Behind the window of a truck's front cover sits a flat touch screen, and the gap between them has to be closed all round so that nobody looks or reaches into the cabinet. The cover is 1.5 mm sheet, creased down its middle, with each half falling back by 3.2°. The window is 200 wide and 115 high, centred on the crease. The screen's face is upright and lies 19.5 mm behind the outside of the crease, and it must not be touched when the cover is fitted. The frame stays with the cover when that comes off. It carries no load; 200 trucks are built a year.

The frame is made as two equal halves that meet above and below at the crease, with 0.6 mm between them. Each half is a strip of 1.5 mm DC01 folded twice into a U. A closed ring from one strip would need four folds, and the last would be hard to reach in a press brake.

Inside, the pair measures 200 × 115, flush with the window's edges, so no step shows from the front.

The front edges are cut to the cover's slope. The frame is 16 mm deep at the crease and about 10.5 at the sides, and touches the sheet all along for welding. The rear edge is straight and ends 2 mm short of the screen. A gap of 0.5 mm would close the view better, but it is too little to keep the frame off the screen: the cover's M5 screws sit in 6.6 mm holes, so the cover can go on 0.8 mm too far back, 0.3 mm more than that gap, even before any scatter of the folds. Of the 2 mm, 1.2 mm is left for that scatter; a 2 mm slit still stops fingers and shows little but the screen's own rim.

Material and thickness match the cover, so both weld and coat as one piece.

The part in build123d (millimetres):

```python
"""Screen surround: the half on the +y side. The outside of the crease is at x = 47, y = 0, and x runs back toward the screen; z = 0 is the window's middle."""

from math import atan2, cos, degrees, hypot, radians, sin
from build123d import *

CABINET_HALF = 234
COVER_T = 1.5
COVER_APEX = 47
COVER_CORNER = 60
WINDOW = (200, 115)
SURROUND_X = 64.5  # 2 short of the screen: the cover has 0.8 of play on its screws


def swung(origin, angle, along, across=0):
    """The point that lies along and across a line from origin at this angle."""
    a = radians(angle)
    return origin[0] + along * cos(a) - across * sin(a), origin[1] + along * sin(a) + across * cos(a)


def outline(*corners):
    """A polygon; a third number rounds that corner."""
    with BuildSketch() as sketch:
        Polygon(*[c[:2] for c in corners], align=None)
        for c in corners:
            if len(c) > 2 and c[2]:
                fillet(sketch.vertices().sort_by_distance((c[0], c[1], 0))[0], c[2])
    return sketch.sketch


def folded(points, t, r):
    """The section of a bent sheet: one face runs through the points, the metal lies on its left, r is the inside radius (or a point's third number)."""
    heads = [degrees(atan2(b[1] - a[1], b[0] - a[0])) for a, b in zip(points, points[1:])]
    right, left = [], []
    for p, before, after in zip(points, heads[:1] + heads, heads + heads[-1:]):
        turn, inside = (after - before + 180) % 360 - 180, p[2] if len(p) > 2 else r
        radii = (0, 0) if not turn else (inside + t, inside) if turn > 0 else (inside, inside + t)
        right.append((*p[:2], radii[0]))
        left.append((*swung(p, before + turn / 2, 0, t / cos(radians(turn / 2))), radii[1]))
    return outline(*right, *left[::-1])


def mirrored(*half):
    """Corners on the +y side, followed by their mirror images."""
    return [*half, *[(c[0], -c[1], *c[2:]) for c in half[::-1] if c[1]]]


def crease(apex, corner, half, back=0):
    """All that lies behind a creased front, seen from above; back: measured from its face."""
    slope = (corner - apex) / half
    tip = apex + back * hypot(1, slope)
    return outline(*mirrored((400, 300), (tip + 300 * slope, 300), (tip, 0)))


COVER_HALF = CABINET_HALF + COVER_T

side, half = WINDOW[0] / 2 + COVER_T, WINDOW[1] / 2 + COVER_T
with BuildPart() as surround:
    with BuildSketch(Plane.YZ.offset(COVER_APEX)):
        add(folded([(0.3, -half), (side, -half), (side, half), (0.3, half)], COVER_T, COVER_T))
    extrude(amount=SURROUND_X - COVER_APEX)
    with BuildSketch():
        add(crease(COVER_APEX, COVER_CORNER, COVER_HALF, COVER_T))
    extrude(amount=half, both=True, mode=Mode.INTERSECT)

result = surround.part
```
